Dust and drips mustn't get in under the front edge of a shuttle's plastic cover. Origin on the vehicle's centre line, midway between its axles, x to the right, y rearward.

The cover lies over a flat steel flange that reaches from y = -473 back to -389. Its front edge is at y = -466 between x = -352 and 352, with 8 mm corner radii. It steps back round two sensors through (6, -466), (100, -406), (196, -406) and (216, -466).

Six nuts with 10 mm heads stand 1 mm proud of the flange: at x = 0, ±250 and ±331 on y = -453, and at (150, -397). The cover, of 3 mm ABS, is screwed down onto these heads, so 1 mm is all the gap there is, but for two hollow ridges in the cover. From x = 294 to 322 on each side these rise to 11 mm over the flange, starting 2 mm behind the cover's front edge. It comes off for service and must seal again afterwards. We build 300 a year.

The gap is a fixed 1 mm, so the seal has to be soft and slightly thicker. A 1.5 mm foam is squeezed by a third at the screws, which closes it there. Self-adhesive sheet keeps it on the flange when the cover comes off.

Between x = -250 and 0 the six nuts alone leave the screws too far apart for this. Even a soft foam pushes back with some 5 kPa, which is 0.12 N per mm of a strip 24 wide. The cover's rim is about 100 wide and 3 thick there (I = 225 mm⁴, E = 2200 MPa). Held at both ends, it would bow by 0.12 × 250⁴ / (384 × 2200 × 225) = 2.5 mm. The squeeze is only 0.5, so the cover would lift until the foam barely touched it. The strip therefore has a seventh 11 mm hole at (-125, -453). The designers of the flange and the cover are asked for a 7 mm hole each at the same place, with a seventh nut and its M5 screw. Half the span bows a sixteenth as much, 0.15 mm, which leaves 0.35 of squeeze.

The outer edge follows the cover's, including the step round the sensors, whose corners are left sharp. Along the front the strip is 24 wide, which holds the row of nuts near its middle. Behind the sensors only 17 is left between the cover's edge and the end of the flange, and the strip fills it. Under the two ridges only the cover's front 2 mm presses on the foam. The cover's 7 mm holes let it shift by 1 on its M5 screws, so it is centred on them before they are tightened.

The holes are 11 across, so the foam goes round the 10 mm heads and never lifts the cover off them. At the nut behind the sensors 2.5 of foam remains on the narrower side.

A laser cuts this stepped outline from sheet. For 300 a year that saves a cutting die.

The part in CadQuery (millimetres):

```python
"""Front gasket."""

import cadquery as cq

FRONT, REAR = -473, 430
FRONT_LIP = -389
TOP_EYE_X = 150
GASKET_T = 1.5
GASKET_HOLE = 11
COVER_X, COVER_Y = 352, (FRONT + 7, REAR - 7)
NOTCH = [(6, COVER_Y[0]), (100, -406), (196, -406), (216, COVER_Y[0])]
FRONT_SCREWS = [(x, FRONT + 20) for x in (-331, -250, -125, 0, 250, 331)] + [(TOP_EYE_X, -397)]  # the one at -125 keeps the foam from bowing the cover open

front, inner = COVER_Y[0], COVER_Y[0] + 24

result = (
    cq.Workplane("XY")
    .polyline([(-COVER_X, front), *NOTCH, (COVER_X, front), (COVER_X, inner), (NOTCH[3][0] + 10, inner), (NOTCH[2][0] + 12, FRONT_LIP), (NOTCH[1][0] - 6, FRONT_LIP),
               (NOTCH[0][0], inner), (-COVER_X, inner)])
    .close()
    .extrude(GASKET_T)
    .edges("|Z").edges("<X or >X").edges("<Y")
    .fillet(8)
    .faces(">Z").workplane(origin=(0, 0, 0))
    .pushPoints(FRONT_SCREWS)
    .hole(GASKET_HOLE)
)
```
